Two joints of a robot arm each need this driven wheel, which makes 800 a year. It takes a 12 mm wide HTD 5M belt from a 24-tooth motor pulley 74.4 mm away, slows it 1.5 times, and turns a hollow reducer shaft of Ø45 outside and Ø33 inside, whose end has four M3 threads on Ø39. Measured from the housing wall, the shaft ends at 10.5 mm and the belt runs from 7.5 to 19.5 mm; a Ø31.4 tube that it must not touch passes through the middle, the belt must slip on sideways after the wheel is fitted, and the wheel carries 5.7 N m at peak and 4,000 rpm in a dry, closed housing.

A ratio of 1.5 from 24 teeth means 36 teeth, which gives a tip diameter of 56.2 mm. A stock pulley has no such bore, so I turn the blank from 6061-T6 and mill the grooves.

A 4 mm deep, Ø45 recess centres the wheel on the shaft, and 3.4 mm of metal stays between it and the groove roots. Beyond the recess the bore is 33 mm, which clears the tube by 0.8 mm all round.

Four M3 screws clamp the wheel axially. At 5.7 N m they must hold 5.7 / 0.0195 = 290 N by friction; tightened to 1.8 N m, each presses with about 3 kN, which is ample.

The toothed face is 14 mm wide, 1 mm more than the belt on each side. It has no flanges, because the belt has to slide on from the end.

The part in CadQuery (millimetres):

```python
"""Input pulley 32. Z = 0 is its face toward the housing wall, 6.5 mm from the wall; Z points away from the wall."""

import math
import cadquery as cq

LEAD = 0.5
CLEAR = {3: 3.4, 4: 4.5, 5: 5.5, 6: 6.6, 8: 9, 10: 11}


def polar(r, angle, centre=(0, 0)):
    return centre[0] + r * math.cos(math.radians(angle)), centre[1] + r * math.sin(math.radians(angle))


BELT_PITCH = 5
PITCH_LINE = 0.57
GROOVE, GROOVE_R, GROOVE_FLANK, GROOVE_TIP = 2.2, 1.6, 8, 0.48  # ISO 13050 H5M: depth, root radius, flank angle, tip radius
SHAFT = 45
BORE = 33
HUB_SEAT = 4
TEETH = 36
WIDTH = 12
FACE = WIDTH + 2


def tip_d(teeth):
    return round(teeth * BELT_PITCH / math.pi - 2 * PITCH_LINE, 2)


def toothed(teeth):
    """A pulley's outline: each groove has a round root, flared flanks and rounded tips."""
    tip, flank = tip_d(teeth) / 2, math.radians(GROOVE_FLANK)
    root = tip - GROOVE + GROOVE_R
    half = math.degrees(math.asin((GROOVE_R + GROOVE_TIP - root * math.sin(flank)) / (tip - GROOVE_TIP)) + flank)
    square = 90 - GROOVE_FLANK
    pitch = 360 / teeth

    profile = cq.Workplane("XY").moveTo(*polar(tip, -half))
    for k in range(teeth):
        turn = k * pitch
        first = polar(tip - GROOVE_TIP, turn - half)
        middle = polar(root, turn)
        last = polar(tip - GROOVE_TIP, turn + half)
        profile = (
            profile
            .threePointArc(polar(GROOVE_TIP, turn + (square - half) / 2, first), polar(GROOVE_TIP, turn + square, first))
            .lineTo(*polar(GROOVE_R, turn - 90 - GROOVE_FLANK, middle))
            .threePointArc(polar(GROOVE_R, turn + 180, middle), polar(GROOVE_R, turn + 90 + GROOVE_FLANK, middle))
            .lineTo(*polar(GROOVE_TIP, turn - square, last))
            .threePointArc(polar(GROOVE_TIP, turn + (half - square) / 2, last), polar(tip, turn + half))
            .threePointArc(polar(tip, turn + pitch / 2), polar(tip, turn + pitch - half))
        )
    return profile.close()


bore, seat = BORE / 2, SHAFT / 2

# Stepped bore with a lead into the hub's seat
hollow = (
    cq.Workplane("XZ")
    .polyline([(0, 0), (seat + LEAD, 0), (seat, LEAD), (seat, HUB_SEAT), (bore, HUB_SEAT), (bore, FACE), (0, FACE)])
    .close()
    .revolve(360, (0, 0), (0, 1))
)

# Screw holes into the hub
hub_holes = (
    cq.Workplane("XY", origin=(0, 0, HUB_SEAT))
    .polarArray((SHAFT + BORE) / 4, 45, 360, 4)
    .circle(CLEAR[3] / 2)
    .extrude(FACE - HUB_SEAT)
)

result = toothed(TEETH).extrude(FACE).cut(hollow).cut(hub_holes)
```
